Clamps the end of a timing belt on a slide's carriage.
- Belt: 25 mm wide, polyurethane with steel cords; teeth at 5 mm pitch, 3.25 wide, 1.9 high, pointing down at this part.
- Counterpart on the belt's back: a block 30 long, 28 wide, with two M4 threads on its centreline, 7.5 each side of the middle.
- Below: the top of a steel guide block, 8.5 mm under the land between the belt's teeth. Nothing may touch it.
- Pull: up to 875 N along the belt, rising and falling with every move.
- The teeth must not be cut at their roots.
- Yearly need: 1,000, two in each slide.

Friction alone could let the belt creep, so the plate grips by form. In 30 mm of length it holds six teeth, which share 875 N at about 146 N each.

The grooves are 3.3 mm wide and 1.9 mm deep, only 0.05 mm wider than the tooth, so a changing load finds little play. A bull-nosed cutter leaves their 1 mm bottom corners, and a 0.3 mm bevel on the upper edges spares the tooth roots. Milling suits this number, and 6061-T6 is ample.

The plate is 5 mm thick: 3.1 mm stays under the grooves, and 3.5 mm of air remains above the guide block. Screw heads would use up most of that air, so the two M4 holes are countersunk from below. They lie in the middle of a groove and pass through a tooth.

The part in FreeCAD (millimetres):

```python
"""Toothed plate. Its grooves take six teeth of the S5M belt. Its underside is at z = 0, the land between the belt's teeth at z = 5."""

import FreeCAD as App
import Part
from FreeCAD import Vector

CLEAR = {3: 3.4, 4: 4.5, 5: 5.5}
SUNK_D = {3: 6.72, 4: 8.96}  # ISO 10642 heads
BELT_PITCH = 5
ADJUSTER = (30, 28, 7.5)  # the block on the belt's back: long, wide, thick
ADJUSTER_R = 1
BELT_SCREWS = (-7.5, 7.5)  # along the adjuster
TOOTHED_T = 5
TOOTHED_GROOVE = (3.3, 1.9, 1)  # for the S5M tooth, 3.25 x 1.9: wide, deep, corner
TOOTHED_BEVEL = 0.3  # spares the roots of the teeth
TOOTHED_AT = [(k + 0.5) * BELT_PITCH - ADJUSTER[0] / 2 for k in range(ADJUSTER[0] // BELT_PITCH)]


def drilled(d, depth):
    return Part.makeCylinder(d / 2, depth)


def countersunk(d, mouth):
    return Part.makeCone(mouth / 2, d / 2, (mouth - d) / 2)


def groove():
    """A groove along y, centred on x = 0, open at the top of the plate."""
    wide, deep, corner = TOOTHED_GROOVE
    half = wide / 2
    bottom = TOOTHED_T - deep
    outline = [
        (-half - TOOTHED_BEVEL, TOOTHED_T),
        (-half, TOOTHED_T - TOOTHED_BEVEL),
        (-half, bottom),
        (half, bottom),
        (half, TOOTHED_T - TOOTHED_BEVEL),
        (half + TOOTHED_BEVEL, TOOTHED_T),
    ]
    points = [Vector(x, -ADJUSTER[1], z) for x, z in outline]
    profile = Part.Face(Part.makePolygon(points + points[:1]))
    solid = profile.extrude(Vector(0, 2 * ADJUSTER[1], 0))
    corners = [e for e in solid.Edges
               if abs(e.CenterOfMass.y) < 0.01 and abs(e.CenterOfMass.z - bottom) < 0.01]
    return solid.makeFillet(corner, corners)


plate = Part.makeBox(ADJUSTER[0], ADJUSTER[1], TOOTHED_T, Vector(-ADJUSTER[0] / 2, -ADJUSTER[1] / 2, 0))
plate = plate.makeFillet(ADJUSTER_R, [e for e in plate.Edges if e.BoundBox.ZLength > TOOTHED_T / 2])

for x in TOOTHED_AT:
    plate = plate.cut(groove().translated(Vector(x, 0, 0)))

for x in BELT_SCREWS:
    plate = plate.cut(drilled(CLEAR[4], TOOTHED_T).translated(Vector(x, 0, 0)))
    plate = plate.cut(countersunk(CLEAR[4], SUNK_D[4]).translated(Vector(x, 0, 0)))

result = plate
Part.show(result)
```
